- Swings ±115° in the fork of a welding robot's forearm and carries the last motor, its reducer and the tool.
- Origin: centre of the swing axis; x across, y backward.
- Right, x 42: reducer output with an 18 mm spigot, 4 mm long, and eight M6 on a 32 mm circle, screwed from inside over a 43 × 2 mm steel disc.
- Left, x −42: hollow trunnion with a 44 mm spigot, six M3 on a 52 mm circle.
- Front, y −125: a 93 mm round motor plate enters 8 mm, held by eight M5 on an 82 mm circle; a 108 mm nose follows, clocked by a 3 mm pin 50 mm above the axis.
- Motor: 60 mm square, from y −117 to y 2, with its leads leaving through the trunnion.
- The fork's cheeks are 87 mm apart, its root 76 mm behind the axis, with a lug on the right that starts at 68 mm.
- Zero: a 4 mm wide setting key drops into a slot in the top of the right cheek and one in the wrist's edge beside it, both straight above the swing axis.
- 107 N m peak about the swing axis. Dust and spatter; 500 a year.

Every gram here hangs at the end of the arm, and the shape is a closed pocket round a motor. That calls for an aluminium sand casting, A356 in T6, with one core.

It is 84 mm wide, which leaves 1.5 mm to each cheek. The heel is round, 58 mm in radius, so it clears the fork's root by 18 mm and the lug by some 11. Inside, a 66 mm square pocket takes the motor and widens above and below it, leaving walls of 7 to 8 mm there. It runs on to 46 mm behind the axis, because the leads must turn from the motor's tail into the trunnion.

Both swing seats are cut from the left. The 44 mm bore for the trunnion runs right across to a 5.5 mm web, and the 18 mm hole for the reducer's spigot follows on the same line, so they can't be out of line. At 107 N m each M6 in that web carries 107 / 0.016 / 8 = 840 N, and the steel disc spreads the pressure of the heads.

CAD program (build123d, mm):

```python
"""Wrist body. J5 is the swing axis, J6 the last axis, which turns the tool."""

import math
from dataclasses import dataclass, replace
from functools import cache
from build123d import *

RIGHT, BACK, UP = Vector(1, 0, 0), Vector(0, 1, 0), Vector(0, 0, 1)
LEFT, FRONT, DOWN = -RIGHT, -BACK, -UP
WRIST = 180
FLOAT = 1  # end play beside a sliding bearing ring
LEAD_IN = 0.5
PITCH = {3: 0.5, 4: 0.7, 5: 0.8, 6: 1, 8: 1.25, 10: 1.5, 12: 1.75, 36: 1.5}
FINE = 1  # pitch of fine threads; this part has none
TAP_DRILL = {3: 2.5, 4: 3.3, 5: 4.2, 6: 5, 8: 6.8, 10: 8.5, 12: 10.2, 36: 34.5}
CLEARANCE = {3: 3.4, 4: 4.5, 5: 5.5, 6: 6.6, 8: 9, 10: 11, 12: 13.5}
HEAD = {3: 5.5, 4: 7, 5: 8.5, 6: 10, 8: 13, 10: 16, 12: 18}  # ISO 4762
DRILL_POINT = 140


@dataclass(frozen=True)
class Reducer:
    """Reducer with its output bearing. The output face is z = 0, the unit lies toward -z."""
    rim: float  # diameter of the case's flange
    pilots: tuple  # diameters before and behind the flange
    depths: tuple  # from the output face: front of the case, both faces of the flange, back of the case
    case_screws: tuple  # circle, count, thread
    output: float
    output_screws: tuple
    bore: float
    ratio: float
    input: float = 0  # hollow units: diameter of the input sleeve


WAVE20 = Reducer(93, (72, 56), (2, 24, 31, 38), (82, 8, 5), 50, (32, 8, 6), 0, 80)
WAVE_SPIGOT = (18, 4)
TRUNNION_BEARING = (60, 78, 10)
BEARING_X = -57
TRUNNION = (44, 65, 4, 38, 52)  # spigot, head, its thickness, bore, screw circle
WRIST_X, WRIST_R, WRIST_WEB = 42, 58, 5.5
WRIST_NECK = (-90, -98)
NOSE_Y, NOSE_D = (-125, -176), (108, 88)
NOSE_DOWEL_AT = (0, 50)  # clocks the nose with its zero slot
MOTOR_POCKET = (66, 11, 46)  # square, corner, depth behind the axis
WRIST_BELLY = [(0, -96), (46, -96, 8), (51, 2, 20), (38, 34), (0, 34)]  # radius, y
J6_PLATE_T = 16
CLAMP_DISC = (43, 2)  # diameter, thickness
TOOL_T = 16
ZERO_KEY = 4
ZERO_DOWEL = (3, 10)


def level(z):
    return Plane.XY.offset(z)


def side(x):
    """Sketch plane with y to the right and z up."""
    return Plane.YZ.offset(x)


def across(y):
    """Sketch plane with x to the right and z up; it looks to the front."""
    return Plane.XZ.offset(-y)


def seat(at, out, turn=0):
    """A mounting plane through a point, with z along out."""
    x = UP.cross(out) * math.copysign(1, out.X) if abs(out.X) > 1e-6 else RIGHT
    return Plane(at, x.rotate(Axis((0, 0, 0), out), turn), out)


def polar(r, angle):
    return r * math.cos(math.radians(angle)), r * math.sin(math.radians(angle))


def spots(plane, points):
    return tuple(plane.from_local_coords((*p, 0)) for p in points)


def bolt_circle(plane, circle, count, start=None):
    start = 180 / count if start is None else start
    return spots(plane, [polar(circle / 2, start + k * 360 / count) for k in range(count)])


def corners(u, v):
    return [(u, v), (-u, v), (-u, -v), (u, -v)]


def outline(points, radius=0):
    """A closed polygon; a third number on a point is the radius of that corner."""
    with BuildSketch() as sketch:
        with BuildLine():
            Polyline([p[:2] for p in points], close=True)
        make_face()
        for p in points:
            if r := p[2] if len(p) > 2 else radius:
                fillet(sketch.vertices().sort_by_distance(p[:2])[0], r)
    return sketch.face()


def prism(face, plane, length, taper=0):
    with BuildPart() as part:
        placed = plane * face
        way = plane.z_dir * math.copysign(1, length)
        extrude(placed if placed.normal_at().dot(way) > 0 else -placed, abs(length), taper=taper)
    return part.solid()


def turned(profile, plane=Plane.XY):
    """A profile of (radius, height) revolved about the plane's z."""
    with BuildPart() as part:
        revolve(Plane(plane.origin, plane.x_dir, -plane.y_dir) * outline(profile), Axis(plane.origin, plane.z_dir))
    return part.solid()


def lofted(faces, ruled=True):
    with BuildPart() as part:
        loft(faces, ruled=ruled)
    return part.solid()


def boss(at, out, d, length, draft=0.0):
    """A round boss whose top face is at the point and looks along out."""
    return turned([(0, 0), (d / 2, 0), (d / 2 + draft * length, -length), (0, -length)], seat(at, out))


def oblong(a, b, width):
    with BuildSketch() as sketch:
        SlotCenterPoint((Vector(a) + Vector(b)) / 2, b, width)
    return sketch.face()


def rectangle(u0, u1, v0, v1, radius=0):
    return outline([(u0, v0), (u1, v0), (u1, v1), (u0, v1)], radius)


@dataclass(frozen=True)
class Holes:
    """Like holes whose mouths look along out. kind: drill, ream, tap, or flat for a counterbore."""
    kind: str
    d: float
    depth: float
    points: tuple
    out: Vector
    through: bool = False
    fine: bool = False

    @property
    def pitch(self):
        return FINE if self.fine else PITCH.get(self.d, 0)

    @property
    def drill(self):
        return {"tap": self.d - FINE if self.fine else TAP_DRILL.get(self.d), "ream": round(self.d, 1) - (0.2 if self.d >= 4 else 0.1)}.get(self.kind, self.d)

    @property
    def drill_depth(self):
        spare = {"tap": math.ceil(2.5 * self.pitch), "ream": 1}.get(self.kind, 0)
        return self.depth if self.through else self.depth + spare

    def solids(self):
        profile = [(0, 0), (self.d / 2, 0), (self.d / 2, -self.depth)]
        if self.drill_depth > self.depth:
            profile += [(self.drill / 2, -self.depth), (self.drill / 2, -self.drill_depth)]
        point = 0 if self.through or self.kind == "flat" else self.drill / 2 / math.tan(math.radians(DRILL_POINT / 2))
        hole = turned([*profile, (0, -self.drill_depth - point)])
        return [seat(p, self.out) * hole for p in self.points]


@dataclass(frozen=True)
class Bore:
    """A stepped bore, widest first. A step is (diameter, depth), and a seat has a lead-in as its third number."""
    at: tuple
    out: Vector
    steps: tuple

    def solids(self):
        profile, top = [(0, 0)], 0
        for d, depth, *lead in self.steps:
            profile += [(d / 2 + lead[0], -top), (d / 2, -top - lead[0])] if any(lead) else [(d / 2, -top)]
            profile.append((d / 2, -depth))
            top = depth
        return [turned([*profile, (0, -top)], seat(self.at, self.out))]


@dataclass(frozen=True)
class ZeroSlot:
    """A slot for the setting key: it runs along from a point of an edge, and is sunk against out."""
    at: Vector
    out: Vector
    along: Vector
    length: float
    depth: float

    def solids(self):
        slot = oblong((-ZERO_KEY, 0), (self.length - ZERO_KEY / 2, 0), ZERO_KEY)
        return [prism(slot, Plane(self.at, self.along, self.out), -self.depth)]


@dataclass(frozen=True)
class Screws:
    """Like screws: points lie under the heads, and grip is the way from there to the tapped face."""
    d: float
    length: float
    grip: float
    points: tuple
    out: Vector
    standard: str = "ISO4762"

    def down(self, depth):
        return tuple(Vector(p) - self.out * depth for p in self.points)

    def shifted(self, by):
        return replace(self, points=tuple(Vector(p) + by for p in self.points))

    def clear(self):
        return Holes("drill", CLEARANCE[self.d], self.grip, self.down(0), self.out, through=True)

    def sunk(self, depth, d=None):
        return Holes("flat", d or HEAD[self.d] + 1, depth, self.down(-depth), self.out)

    def tapped(self, through=0):
        fine = self.standard == "DIN906"
        depth = through or self.length - self.grip + math.ceil(2 * (FINE if fine else PITCH[self.d]))
        return Holes("tap", self.d, depth, self.down(self.grip), self.out, bool(through), fine)


def cutters(*cuts):
    return [solid for cut in cuts for solid in cut.solids()]


J6_PLATE_Y = TOOL_T - WRIST + WAVE20.depths[2] + J6_PLATE_T
J5_UNIT = seat(RIGHT * WRIST_X, LEFT)
J6_UNIT = seat(BACK * (TOOL_T - WRIST), FRONT)
NOSE_SEAT = seat(BACK * NOSE_Y[0], FRONT)
TRUNNION_L = -BEARING_X - WRIST_X + TRUNNION_BEARING[2] + FLOAT + TRUNNION[2]
TRUNNION_SEAT = seat(LEFT * WRIST_X, LEFT)


def case_screws(unit, mount, length, over=0, under=0):
    circle, count, d = unit.case_screws
    grip = over + unit.depths[2] - unit.depths[1] + under
    return Screws(d, length, grip, bolt_circle(mount.offset(over - unit.depths[1]), circle, count), mount.z_dir)


def output_screws(unit, mount, length, grip):
    circle, count, d = unit.output_screws
    return Screws(d, length, grip, bolt_circle(mount.offset(grip), circle, count), mount.z_dir)


J6_CASE = case_screws(WAVE20, J6_UNIT, 35, under=J6_PLATE_T)
J5_OUTPUT = replace(output_screws(WAVE20, J5_UNIT, 16, WRIST_WEB + CLAMP_DISC[1]), standard="DIN7984")  # low heads clear the J6 brake
TRUNNION_GRIP = TRUNNION_L - TRUNNION[2]
TRUNNION_SCREWS = Screws(3, 35, TRUNNION_GRIP, bolt_circle(TRUNNION_SEAT.offset(TRUNNION_GRIP), TRUNNION[4], 6, 0), LEFT)


def wrist_section(crown, edge):
    with BuildSketch() as sketch:
        with BuildLine():
            for s in (1, -1):
                ThreePointArc((s * WRIST_X, s * edge), (0, s * crown), (-s * WRIST_X, s * edge))
                Line((-s * WRIST_X, s * edge), (-s * WRIST_X, -s * edge))
        make_face()
    return sketch.face()


@cache
def wrist_skin():
    r, (neck, shoulder) = NOSE_D[0] / 2, WRIST_NECK
    heel = across(0) * wrist_section(WRIST_R, WRIST_R - 2)
    half_plan = [(WRIST_X, neck), (r + 2, shoulder - 2), (r + 2, NOSE_Y[0])]
    with BuildPart() as part:
        add(boss(BACK * NOSE_Y[0], FRONT, 2 * r, neck - NOSE_Y[0]))
        add(prism(outline(half_plan + [(-x, y) for x, y in half_plan[::-1]]), level(-WRIST_R), 2 * WRIST_R), mode=Mode.INTERSECT)
        add(lofted([across(neck) * wrist_section(r, math.sqrt(r * r - WRIST_X ** 2)), heel]))
        revolve(heel.split(Plane.XY), Axis((0, 0, 0), LEFT), 180)
    return part.solid()


def wrist_room():
    """The pocket for the J6 motor and its leads"""
    square, corner, deep = MOTOR_POCKET
    with BuildPart() as part:
        add(prism(outline(corners(square / 2, square / 2), corner), across(deep), deep - NOSE_Y[0] + 10))
        fillet(part.edges().group_by(Axis.Y)[-1], corner - 1)
        add(turned(WRIST_BELLY, seat((0, 0, 0), BACK)) & prism(rectangle(-200, 200, -200, 200), side(1 - square / 2), square - 2))
    return part.solid()


WRIST_CUTS = [
    Bore(BACK * NOSE_Y[0], FRONT, ((WAVE20.rim, J6_PLATE_Y - NOSE_Y[0], LEAD_IN),)),
    Bore(LEFT * WRIST_X, LEFT, ((TRUNNION[0], 2 * WRIST_X - WRIST_WEB, LEAD_IN), (WAVE_SPIGOT[0], 2 * WRIST_X + 0.5, 0))),
    Holes("drill", CLEARANCE[6], WRIST_WEB, J5_OUTPUT.down(J5_OUTPUT.grip), RIGHT, through=True),
    J6_CASE.tapped(), TRUNNION_SCREWS.tapped(through=13),
    Holes("ream", ZERO_DOWEL[0], ZERO_DOWEL[1] / 2, spots(NOSE_SEAT, [NOSE_DOWEL_AT]), FRONT),
    ZeroSlot(Vector(WRIST_X, 0, WRIST_R - 2), RIGHT, DOWN, 3, 6),  # J5
]

with BuildPart() as part:
    add(wrist_skin())
    add(wrist_room(), mode=Mode.SUBTRACT)
    add(cutters(*WRIST_CUTS), mode=Mode.SUBTRACT)

result = part.part
```
